A worm shaft ends inside its reducer, and this cover shuts the bore there and carries the shaft's thrust into the housing. It sits on shims of 0.05 to 1 mm round a 100 mm H7 bore that has a 2 mm deep lead-in, with six M8 threads on a 138 mm circle. From the shims' outer face, the back of the taper bearing's cup lies 10 mm inward, a ring from 79 to 97 mm in diameter, and the shaft's end lies 10.5 mm inward. The thrust is 5,500 N outward when the drive runs that way. Oil at up to 125 °C stands to the shaft's axis and must not leak past; the cover must come off with a pry bar. Yearly need: 400.

With no shaft passing through, the cover can be a plain iron disc with a spigot, sand cast and turned only where it seats, fits and seals.

The spigot, 99.94 mm across and 10 mm long, bears on the cup's back between 86 and 97 mm. Inside it is a drafted pocket, left as cast, which keeps clear of the turning shaft and cone. The closed plate behind is the full 12.5 mm thick. At the 100 mm bore, 5,500 N on a 23 mm lever over 8,180 mm³ gives about 15 MPa.

An O-ring on the spigot seals the oil, so the shims don't have to. Its 4 mm groove begins 3.5 mm from the seat, beyond the housing's lead-in at any shim thickness, and squeezes a 3 mm cord to 2.4 mm. Two cast slots reach 8 mm in under the 162 mm rim and give a pry bar its hold.

The model, in FreeCAD:

```python
"""Blind cap."""

import FreeCAD as App
import Part
from FreeCAD import Vector

WORM_BEARING = (45, 100, 27.25, 25, 22, 13, 13)  # 30309
SPIGOT_PLAY = 0.06
FLANGE = 12.5
PRY_D = 26
PRY_IN = 8
PRY_H = 5
CAP_PRY_TURN = 40
SCREWS = 6
CLEAR_D = 9
CAP_D = 162
CAP_PCD = 138
CAP_SPIGOT, CAP_ROOM_D = 10, 86
CAP_FLANGE = (CAP_D, WORM_BEARING[1], CAP_PCD, CAP_PRY_TURN)
GLAND_DEPTH = 2.4
GLAND_W = 4
GLAND_Z = -5.5


def turned(outline):
    """A solid of revolution about z from (diameter, z) corners."""
    points = [Vector(d / 2, 0, z) for d, z in outline]
    section = Part.Face(Part.makePolygon(points + points[:1]))
    return section.revolve(Vector(0, 0, 0), Vector(0, 0, 1), 360)


def polar_places(radius, count, turn=0):
    """Points evenly spaced on a circle about z, the first at the angle turn."""
    return [
        App.Rotation(Vector(0, 0, 1), turn + i * 360 / count).multVec(Vector(radius, 0, 0))
        for i in range(count)
    ]


def pry_places(rim, turn):
    return polar_places(rim / 2 - PRY_IN + PRY_D / 2, 2, turn)


def pry_slot():
    """The drafted sand that forms one slot."""
    sand = Part.makeCone(PRY_D / 2 + 1, PRY_D / 2 - 1, 2 * PRY_H, Vector(0, 0, -PRY_H))
    top = [e for e in sand.Edges if e.BoundBox.ZMin > PRY_H - 0.01]
    return sand.makeFillet(2, top)


def cover(outline, rim, bore, circle, pry_turn):
    """A turned flange with its screw holes and pry slots, and an O-ring's groove round the spigot."""
    slot = pry_slot()
    cutters = [slot.translated(place) for place in pry_places(rim, pry_turn)]

    gland_base = Vector(0, 0, GLAND_Z - GLAND_W / 2)
    gland = Part.makeCylinder(bore / 2, GLAND_W, gland_base)
    cutters.append(gland.cut(Part.makeCylinder(bore / 2 - GLAND_DEPTH, GLAND_W, gland_base)))

    for place in polar_places(circle / 2, SCREWS):
        cutters.append(Part.makeCylinder(CLEAR_D / 2, FLANGE + 2, place - Vector(0, 0, 1)))

    return turned(outline).cut(cutters)


def cap_outline():
    """Rim, seat and spigot, the room behind the bearing, and the plain outer face."""
    spigot, end = WORM_BEARING[1] - SPIGOT_PLAY, -CAP_SPIGOT
    rim = [(CAP_D - 1, FLANGE), (CAP_D, FLANGE - 0.5)]
    seat = [(CAP_D, 0), (spigot, 0), (spigot, end + 1), (spigot - 2, end)]
    room = [(CAP_ROOM_D, end), (CAP_ROOM_D - 2, -3), (CAP_ROOM_D - 8, 0), (0, 0)]
    return rim + seat + room + [(0, FLANGE)]


result = cover(cap_outline(), *CAP_FLANGE)
Part.show(result)
```
